- Hangs the left spray pump beside a drone's tank.
- Datum: the pump's axis, x outward from the faces of two tank bosses; y to the rear, z up.
- Bosses: M5 threads at y = 8 and 36, z = 64.
- Pump: plain cylinder, 64 mm in diameter, along x. A cable socket sits on it inboard of x = -8, and a guard begins at x = 17.
- The pump's inlet is a sealed spigot pushed into a fixed port, so the pump must not creep along its axis or turn.
- Mass held: 0.7 kg; a 5 g landing makes that 34 N. Motor torque reaches 0.35 N m.
- The pump is taken out for service with hand tools.
- Spray chemicals; 20,000 a year.

A split ring grips the pump anywhere on its plain case and tightens with one screw, so the bracket is a ring and a plate in one moulding. The cable socket and the guard are too wide to pass the ring, so slackening that screw does not free the pump. For service its cable and hose come off, then the two boss screws, and pump and bracket are drawn out together along x. Glass-filled nylon keeps its grip better than an unfilled plastic would.

The ring is 16 mm wide, which ends it 1 mm short of the guard, and has a 3.5 mm wall. A 2.4 mm slit at the bottom closes with an M4 screw and nut through two ears.

A moulded bore needs draft, and a tapered seat would hold the pump by one edge only. The bore is therefore moulded 0.6 mm small and milled straight to 64 mm.

The 3 mm plate rises from the ring to the two bosses. Two ribs, as deep as the ring, join them, so that a hard landing does not fold the plate.

All of it draws along x without a slide. Only the holes for the clamp screw run across, and these are drilled.

The model, in build123d:

```python
"""Left pump bracket."""

from collections import namedtuple
from math import radians, tan
from build123d import *

DRAFT = 1  # mouldings
PUMP_D = 64
PUMP_HANGERS = [(8, 64), (36, 64)]  # behind and above the pump's axis
ADD = Mode.ADD
CUT = Mode.SUBTRACT
ASIDE = Mode.PRIVATE
X, Y, Z = Vector(1, 0, 0), Vector(0, 1, 0), Vector(0, 0, 1)
Bore = namedtuple("Bore", "at along d depth tap ream draft sink fine", defaults=(0, False, 0, 0, 0))  # tap: the thread's depth; sink: the countersink's diameter; fine: a fine pitch
PITCH = {3: 0.5, 4: 0.7, 5: 0.8, 6: 1, 8: 1.25, 10: 1.5}


def frame(origin, z, x=None):
    z = Vector(z).normalized()
    x = Vector(x) if x is not None else (Y if abs(z.X) > 0.9 else X)
    return Plane(Vector(origin), x - z * x.dot(z), z).location


def polygon(points, r=0):
    turning = sum(a[0] * b[1] - a[1] * b[0] for a, b in zip(points, points[1:] + points[:1]))
    with BuildSketch() as sketch:
        Polygon(*(points if turning > 0 else points[::-1]), align=None)
        if r:
            fillet(sketch.vertices(), r)
    return sketch.sketch


def slab(u0, u1, v0, v1, r=0):
    return polygon([(u0, v0), (u1, v0), (u1, v1), (u0, v1)], r)


def disc(d, *centres):
    with BuildSketch() as sketch:
        with Locations(*(centres or [(0, 0)])):
            Circle(d / 2)
    return sketch.sketch


def pad(sketch, start, end, draft=0, axis="Z", mode=ADD, at=Location()):
    """Extrudes along an axis, narrowing by the draft toward the end. Sketches lie in (y, z), (x, z) or (x, y)."""
    on, sign = {"X": (Plane.YZ, 1), "Y": (Plane.XZ, -1), "Z": (Plane.XY, 1)}[axis]
    solid = extrude(sketch, abs(end - start), dir=Z, taper=draft, mode=ASIDE)
    if sign * (end - start) < 0:
        solid = solid.mirror(Plane.XY)
    solid = at * on.location * Pos(0, 0, sign * start) * solid
    return solid if mode == ASIDE else add(solid, mode=mode)


def bore_solid(hole, pointed=True):
    r = (hole.d - (hole.fine or PITCH[hole.d]) if hole.tap else hole.d) / 2
    mouth = [(hole.d / 2, 0), (hole.d / 2, hole.tap), (r, hole.tap)] if hole.tap else [(r, 0)]
    if hole.sink:
        mouth = [(hole.sink / 2, 0), (r, hole.sink / 2 - r)]
    profile = [(0, 0), *mouth, (r - hole.depth * tan(radians(hole.draft)), hole.depth), (0, hole.depth + pointed * r / tan(radians(59)))]
    return frame(hole.at, hole.along) * revolve(Plane.XZ * polygon(profile), Axis.Z, mode=ASIDE)


def drill(holes):
    add([bore_solid(hole) for hole in holes], mode=CUT)


def core(holes):
    """Flat-bottomed holes that pins of the mould leave."""
    add([bore_solid(hole, False) for hole in holes], mode=CUT)


PUMP_BRACKET_W = 16
PUMP_BRACKET_HOLES = [Bore((0, y, z), X, 5.5, 3) for y, z in PUMP_HANGERS]
PUMP_CLAMP_Z = -PUMP_D / 2 - 9
PUMP_CLAMP_HOLES = [Bore((PUMP_BRACKET_W / 2, -5, PUMP_CLAMP_Z), Y, 4.5, 4.5), Bore((PUMP_BRACKET_W / 2, 5, PUMP_CLAMP_Z), -Y, 4.5, 4.5)]
side = 1
holes = True

with BuildPart() as part:
    pad(polygon([(-26, 20), (30, 14), (46, 56), (46, 73), (-8, 73), (-26, 56)], 4), 0, 3, DRAFT, "X")
    pad(disc(PUMP_D + 7), 0, PUMP_BRACKET_W, 0.6, "X")
    for rib in ([(-24, 22), (-21.6, 22), (-21.6, 54), (-24, 54)], [(20.8, 22), (23.2, 22), (23.2, 70), (20.8, 70)]):
        pad(polygon(rib), 3, PUMP_BRACKET_W, 0.6, "X")
    pad(slab(-4.8, 4.8, PUMP_CLAMP_Z - 6, -PUMP_D / 2), 0, PUMP_BRACKET_W, 0.6, "X")
    pad(disc(PUMP_D - 0.6), PUMP_BRACKET_W, 0, 0.6, "X", CUT)
    pad(slab(-1.2, 1.2, -60, 0), PUMP_BRACKET_W, 0, 0.6, "X", CUT)
    if holes:
        pad(disc(PUMP_D), 0, PUMP_BRACKET_W, axis="X", mode=CUT)
        core(PUMP_BRACKET_HOLES)
        drill(PUMP_CLAMP_HOLES)
    if side < 0:
        mirror(about=Plane.YZ, mode=Mode.REPLACE)

result = part.part
```
